An earmuff's cushion clips onto its cup, and the joint between them must be airtight or noise leaks in. The cup has an oval groove for a seal: its middle line measures 77.4 x 55.4 mm, and it is 1.5 mm deep, 3.6 mm wide at the mouth and 3.4 mm at the floor. The cushion's flat, rigid plate closes over it. The clips let go at about 30 N in all, so the seal should push with less than half of that. It must stay in the groove when the cushion is changed, twice a year, and withstand sweat. Two go into each of 150,000 products a year.

The push allowed is under 15 N round a line 211 mm long, which calls for a very soft seal. I choose closed-cell EPDM foam: it does not soak up sweat, and air cannot pass through it.

The ring is 3 mm wide, which leaves it at least 0.2 mm at each side of the groove to spread into. At 2 mm thick it stands 0.5 mm proud, and the plate squeezes it by a quarter. At about 20 kPa it then pushes with 0.02 × 3 × 211 = 13 N, within the limit.

It is cut flat from self-adhesive sheet with a steel-rule die, and the adhesive keeps it in the groove when the cushion comes off.

CAD program (OpenSCAD, mm):

```openscad
// Seat gasket.

$fn = 180;

cup_a = 50;
oval_angle = 55;
cup_b = 39;
gasket_inset = 11.3;
gasket_w = 3;
gasket_t = 2;
gasket_insets = [gasket_inset - gasket_w / 2, gasket_inset + gasket_w / 2];

function polar(radius, angle) = radius * [cos(angle), sin(angle)];

// End and side radius of a four-arc oval with half axes a and b.
function oval_radii(a, b) =
    let (
        p = polar(1, oval_angle),
        apart = (a - b) / (p.x + p.y - 1)
    )
    [a - apart * p.x, b + apart * p.y];

// Points of an arc, without its last one, where the next arc starts.
function arc(centre, radius, from, to) =
    let (n = ceil($fn * (to - from) / 360))
    [for (i = [0 : n - 1]) centre + polar(radius, from + (to - from) * i / n)];

module oval(a, b) {
    radii = oval_radii(a, b);
    end_r = radii[0];
    side_r = radii[1];
    polygon(concat(
        arc([a - end_r, 0], end_r, -oval_angle, oval_angle),
        arc([0, b - side_r], side_r, oval_angle, 180 - oval_angle),
        arc([end_r - a, 0], end_r, 180 - oval_angle, 180 + oval_angle),
        arc([0, side_r - b], side_r, 180 + oval_angle, 360 - oval_angle)
    ));
}

module cup_oval(inset = 0) {
    oval(cup_a - inset, cup_b - inset);
}

// self-adhesive; it stays in its groove when the cushion is changed
module gasket() {
    linear_extrude(gasket_t)
        difference() {
            cup_oval(gasket_insets[0]);
            cup_oval(gasket_insets[1]);
        }
}

gasket();
```
